Our spraying drone stands on four feet, and each is a short horizontal piece of bent aluminium tube, 25 mm in diameter. The straight part is 41 mm long at the shortest foot, and the tube bends upward at both its ends. Please give the feet a soft, non-slip shoe that spares the coating on concrete and van floors.

It has to go on when the leg is already bent. Keep it under 5 mm thick, so that the aircraft's stance hardly changes. A hard landing presses each foot down with 515 N. Expect sun, pesticide, fertiliser and daily dragging over gravel. We use four an aircraft, 4,000 a year, and a worn one should be cheap to replace.

Since the tube bends up at both ends, a closed ring can't be pushed on. The shoe is a C that springs on from below.

I cut it from an extruded EPDM profile, which stands sun and farm chemicals. Every shoe is then just a 40 mm slice, and it fits the 41 mm straight.

The profile is 30 mm outside and 24.4 mm inside, 0.3 mm a side tighter than the tube, so it grips. A slot 14 mm wide lies on top, where nothing touches the ground. It is narrower than the tube, so about 290° of rubber stays wrapped round it. Glue keeps the shoe from creeping when the foot is dragged.

The model, in CadQuery:

```python
"""Skid sleeve."""

import cadquery as cq

LEG_D = 25
SLEEVE_T = 2.5
SLEEVE_L = 40
FEET_Z = LEG_D / 2 + SLEEVE_T
SLEEVE_SLIT, SLEEVE_GRIP = 14, 0.3

result = (
    cq.Workplane("ZX", origin=(0, -SLEEVE_L / 2, 0))
    .circle(FEET_Z)
    .circle(LEG_D / 2 - SLEEVE_GRIP)
    .extrude(SLEEVE_L)
    .cut(
        cq.Workplane("XY").box(
            SLEEVE_SLIT, SLEEVE_L + 2, FEET_Z + 1, centered=(True, True, False)
        )
    )
)
```
